A lifting arm turns on two short pins, each held fast in a 25 mm flank plate of the arm. The plate alone is a poor seat for its pin; please design the piece that supports the pin on the plate's inner face.

Datum is the pin's axis and that inner face. The pin is 80 mm across and is pushed out from inside. Its flange, 118 mm across and 10 thick, has four 9 mm holes on a 100 circle, at 45 degrees to the arm, and has to be screwed down on your piece. Outside, the bush loads the pin with up to 71 kN, centred 17 mm beyond the plate's outer face. A cover curves round the hinge at 80 mm radius. The pin does not turn in its seat. Yearly need: 120.

Length is what the pin lacks. With 71 kN acting 17 mm outside a 25 mm seat, the pressure at the edge would be about 287 MPa: 36 on average and 251 from tilting. A boss 40 mm long makes the seat 65 mm, and the edge pressure falls to about 76 MPa.

I turn it from thick S355 tube, which welds well to the plate. The outside is 120 mm, inside the cover's 80 mm radius and just larger than the pin's flange. The wall is then 20 mm, and the four M8 holes on the 100 circle have 6 mm of steel on either side. They are blind, with 20 mm of thread, in the face toward the flange.

The 80 mm bore is finished together with the plate after welding, so boss and plate form one straight seat. Both its mouths have a 1 mm lead-in for the pin.

The model, in FreeCAD:

```python
"""Hinge boss."""

import math
import FreeCAD as App
import Part
from FreeCAD import Vector

LEAD_IN = 1
PITCH = {4: 0.7, 5: 0.8, 6: 1, 8: 1.25, 10: 1.5, 12: 1.75, 16: 2}
BOSS_D, BOSS_L = 120, 40
HINGE_D = 80
HINGE_BOLTS = 100
SLEEVE_TAP = 20


def polar(radius, angle):
    return (radius * math.cos(math.radians(angle)), radius * math.sin(math.radians(angle)))


def round_of(circle, count, start=0):
    return [polar(circle / 2, start + 360 * k / count) for k in range(count)]


def bore_cutter(d, length):
    """A through bore from z = 0 to length, with a lead-in at both mouths."""
    r = d / 2
    bottom = Part.makeCone(r + LEAD_IN, r, LEAD_IN)
    middle = Part.makeCylinder(r, length - 2 * LEAD_IN, Vector(0, 0, LEAD_IN))
    top = Part.makeCone(r, r + LEAD_IN, LEAD_IN, Vector(0, 0, length - LEAD_IN))
    return bottom.multiFuse([middle, top]).removeSplitter()


def tap_cutter(d, deep):
    """A blind tapped hole down from z = 0, drilled three pitches further."""
    drilled = deep + 3 * PITCH[d]
    thread = Part.makeCylinder(d / 2, deep, Vector(0, 0, -deep))
    drill = Part.makeCylinder(round(d - PITCH[d], 1) / 2, drilled, Vector(0, 0, -drilled))
    return thread.fuse(drill).removeSplitter()


HINGE_HOLES = round_of(HINGE_BOLTS, 4, 45)


def sleeve(outside, bore, length):
    ring = Part.makeCylinder(outside / 2, length)
    ring = ring.makeChamfer(LEAD_IN, [e for e in ring.Edges if isinstance(e.Curve, Part.Circle)])
    return ring.cut(bore_cutter(bore, length))


boss = sleeve(BOSS_D, HINGE_D, BOSS_L)
tap = tap_cutter(8, SLEEVE_TAP)
boss = boss.cut([tap.translated(Vector(*at, BOSS_L)) for at in HINGE_HOLES])

result = boss.removeSplitter()
Part.show(result)
```
